Upper rear cover of a cargo drone's pod, with the wing passing through it.

- Datum: pod centreline, wing leading edge (y = 0, aft positive), pod seam (z = 0).
- It runs from the hatch's edge at y = -40 to the pod's end at y = 640 mm.
- Pod outside, half width / top height: 178 / 240 at y = -50; 170 / 225 at 200; 158 / 194 at 470; 134 / 179 at 640.
- Wing: chord 590 mm, leading edge at z = 186, set 2° nose up; 60 mm deep above its chord, 18.5 below. It flexes and must not touch the cover; a bead of sealant closes the gap between them against rain.
- It sits on the hull's seam, on side rails behind the seam, on an arch at y = -40, and on frames at y = 126, 446 and 631.
- Air pressure about 1.4 kPa at 170 km/h; rain; -20 to +60 °C.
- 60 needed a year.

This is a large, lightly loaded curved shell, so I form it from ASA sheet, which stands sun and rain. The frames and rails carry the pod's loads, and a 1.5 mm wall is enough to span between them. One simple plug serves 60 parts a year. The sides lean 2° so that the shell lifts off it.

The wing stands higher than the pod's top, so the opening runs right across the roof. Front and rear stay joined by a strip down each side, about 163 mm high, below the wing. That keeps the cover in one piece and the seam with the hull unbroken.

The opening is cut straight down from above in one trimming operation. It follows the wing's outline with 2 mm of clearance, so that the flexing wing doesn't rub the shell.

CAD program (FreeCAD, mm):

```python
"""Deck. The pod's seam, the brief's z = 0, lies at z = 444 here."""

import math
import FreeCAD as App
import Part
from FreeCAD import Vector

POD_WALL = 1.5
SEAM = 0.08  # each half shell ends this far from its parting plane
DRAFT = 2
NOSE_TURNS = (0, 35, 60, 78, 90)
CAMBERED = (14, 55, 170, 450)
FLAT = (10, 14, 30, 120)
WING_Z, INCIDENCE, CHORD = 630, 2, 590
ROOT_SECTION = (0, CHORD, 60, 18.5)  # leading edge, trailing edge, height above the chord, depth below it
NOSES = (CAMBERED, FLAT)  # proportions of the four nose radii, above and below
WEDGES = (10, INCIDENCE)  # slope of the flat run to the trailing edge, above and below
POD_MID = 444
POD = ((-1100, 0, 444, 444, 2.2), (-1084, 46, 393, 497, 2.3), (-1040, 93, 351, 545, 2.4), (-950, 146, 313, 598, 2.4),
       (-800, 188, 283, 652, 2.4), (-600, 198, 266, 682, 2.4), (-350, 190, 262, 686, 2.4), (-50, 178, 262, 684, 2.4),
       (200, 170, 262, 669, 2.4), (470, 158, 290, 638, 2.7), (640, 134, 322, 623, 3.2))
HATCH_Y, POD_END = -40, 640
DECK_GAP = 2  # round the wing, which flexes
WING_AT = App.Placement(Vector(0, 0, WING_Z), App.Rotation(Vector(1, 0, 0), -INCIDENCE))


def sin(degrees):
    return math.sin(math.radians(degrees))


def cos(degrees):
    return math.cos(math.radians(degrees))


def tan(degrees):
    return math.tan(math.radians(degrees))


def crossing(function, a, b):
    """Where a function changes its sign between a and b."""
    first = function(a) > 0
    for _ in range(24):
        middle = (a + b) / 2
        a, b = (middle, b) if (function(middle) > 0) == first else (a, middle)
    return (a + b) / 2


def flank(side, wall=0):
    """One side of the wing's section, wall inside the surface: five tangent arcs (centre y, centre z, radius, from, to),
    and the y at which the flat run behind them meets the chord."""
    lead, trail, *heights = ROOT_SECTION
    height, wedge = heights[side < 0], WEDGES[side < 0]
    nose = list(zip(NOSES[side < 0], NOSE_TURNS, NOSE_TURNS[1:]))
    rise = sum(r * (sin(b) - sin(a)) for r, a, b in nose)
    y, z, arcs = lead + wall, 0, []
    for share, a, b in nose:
        r = share * height / rise - wall
        arcs.append((y + r * cos(a), z - r * sin(a), r, a, b))
        y, z = y + r * (cos(a) - cos(b)), z + r * (sin(b) - sin(a))
    end = trail - wall / sin(wedge)
    r = (end - y - z / tan(wedge)) / tan(wedge / 2)
    return [*arcs, (y, z - r, r, 90, 90 + wedge)], end


def depth(y, side, wall=0):
    """How far that side of the section lies from the chord at y."""
    arcs, end = flank(side, wall)
    for cy, cz, r, _, b in arcs:
        if y <= cy - r * cos(b):
            return cz + math.sqrt(max(r * r - (y - cy) ** 2, 0))
    return (end - y) * tan(WEDGES[side < 0])


def fairing_curves(rows):
    """Knots and slopes of curves through the rows that never overshoot; the knots crowd toward the nose, which rounds it."""
    knots = [math.sqrt(row[0] - rows[0][0]) for row in rows]
    rates = [[(v - u) / (q - p) for u, v in zip(a, b)] for a, b, p, q in zip(rows, rows[1:], knots, knots[1:])]
    return knots, [rates[0], *([2 * p * q / (p + q) if p * q > 0 else 0 for p, q in zip(a, b)] for a, b in zip(rates, rates[1:])), rates[-1]]


KNOTS, SLOPES = fairing_curves(POD)


def station(y):
    """Half width, bottom, top and fullness at y."""
    u = math.sqrt(max(y - POD[0][0], 0))
    k = min(sum(knot <= u for knot in KNOTS), len(KNOTS) - 1) - 1
    h = KNOTS[k + 1] - KNOTS[k]
    t = (u - KNOTS[k]) / h
    return [(1 + 2 * t) * (1 - t) ** 2 * a + t * (1 - t) ** 2 * h * p + t * t * (3 - 2 * t) * b + t * t * (t - 1) * h * q
            for a, b, p, q in zip(POD[k], POD[k + 1], SLOPES[k], SLOPES[k + 1])][1:]


def outside(side, y, turn):
    """A point of a half shell; turn runs from 0 to 180, rim to rim."""
    half, low, high, n = station(y)
    reach = (abs(cos(turn)) ** n + abs(sin(turn)) ** n) ** (-1 / n)
    u, v = cos(turn) * reach, sin(turn) * reach
    rise = v * (high - POD_MID if side > 0 else POD_MID - low)
    return Vector((half - rise * tan(DRAFT)) * u, y, POD_MID + side * rise)


def outward(side, y, turn):
    here = outside(side, y, turn)
    along = outside(side, y + 0.01, turn) - here
    across = outside(side, y, turn + 0.05) - here if turn % 180 else Vector(0, 0, side * cos(turn))
    along.normalize()
    across.normalize()
    normal = along.cross(across)
    normal.normalize()
    return normal * side


def surface(side, y, turn, wall=0):
    """The point at y that lies wall under the outside, measured square to it."""
    source, spot = y, outside(side, y, turn)
    for _ in range(3 if wall else 0):
        normal = outward(side, source, turn)
        spot, source = outside(side, source, turn) - normal * wall, y + wall * normal.y
    return Vector(spot.x, y, spot.z)


def arch(side, y, wall=0):
    return [surface(side, y, 7.5 * k, wall) for k in range(25)]


def curve(points):
    spline = Part.BSplineCurve()
    spline.interpolate(Points=points, Parameters=[float(k) for k in range(len(points))])
    return spline.toShape()


def arches(side, y0, y1, wall=0):
    """The sections that half of the pod is lofted through, crowded toward both ends."""
    count, seam = round((y1 - y0) / 25) + 16, Vector(0, 0, side * SEAM)
    sections = [arch(side, y0 + (y1 - y0) * sin(90 * k / count) ** 2, wall) for k in range(count + 1)]
    return [[first + seam, *middle, last + seam] for first, *middle, last in sections]


def half_shell(side, y0, y1, wall):
    sections = [Part.Wire([curve(a), Part.makeLine(a[-1], b[-1]), curve(b), Part.makeLine(b[0], a[0])])
                for a, b in zip(arches(side, y0, y1), arches(side, y0, y1, wall))]
    return Part.makeLoft(sections, True)


def pod_turn(y, z, wall=0):
    """The half and the turn at which the pod's left side passes the height z."""
    side = 1 if z > POD_MID else -1
    return side, y, crossing(lambda turn: surface(side, y, turn, wall).z - z, 0, 90)


def pod_half_width(y, z, wall=0):
    return surface(*pod_turn(y, z, wall), wall).x


def through(points):
    spline = Part.BSplineCurve()
    spline.interpolate(Points=points)
    return spline


def deck_opening():
    """Seen from above: where the wing passes through the deck."""
    def rim(side, y, wall):
        at = WING_AT.multVec(Vector(0, y, side * depth(y, side, -DECK_GAP)))
        return Vector(pod_half_width(at.y, at.z, wall), at.y, 0)

    def headroom(y):
        at = WING_AT.multVec(Vector(0, y, depth(y, 1, -DECK_GAP)))
        return surface(1, at.y, 90, POD_WALL).z - at.z

    front, rear = crossing(headroom, 0, 200), crossing(headroom, 200, CHORD)
    over_nose = [rim(1, front * share, POD_WALL) for share in (1, 0.95, 0.8, 0.6, 0.4, 0.22, 0.1, 0.03)]
    under = [rim(-1, y, 0) for y in (-DECK_GAP, 3, 12, 35, 80, 150, 250, 350, 450, 530, CHORD)]
    over_tail = [rim(1, rear + (CHORD - rear) * share, POD_WALL) for share in (1, 0.7, 0.4, 0.18, 0.05, 0)]
    start, end = Vector(0, over_nose[0].y, 0), Vector(0, over_tail[-1].y, 0)
    outer = through([start, *over_nose[1:], *under])
    inner = through([*over_tail[:-1], end])

    # a round end joins the two curves at the trailing edge
    centre = (under[-1] + over_tail[0]) * 0.5
    radius = (under[-1] - over_tail[0]).Length / 2 + 1

    def meeting(spline):
        return crossing(lambda u: (spline.value(u) - centre).Length - radius, spline.FirstParameter, spline.LastParameter)

    u, v = meeting(outer), meeting(inner)
    half = [outer.toShape(outer.FirstParameter, u),
            Part.Arc(outer.value(u), centre + Vector(0, radius, 0), inner.value(v)).toShape(),
            inner.toShape(v, inner.LastParameter)]
    other_half = [edge.mirror(Vector(0, 0, 0), Vector(1, 0, 0)) for edge in reversed(half)]
    return Part.Face(Part.Wire(half + other_half))


shell = half_shell(1, HATCH_Y, POD_END, POD_WALL)

result = shell.cut(deck_opening().extrude(Vector(0, 0, 800)))
Part.show(result)
```
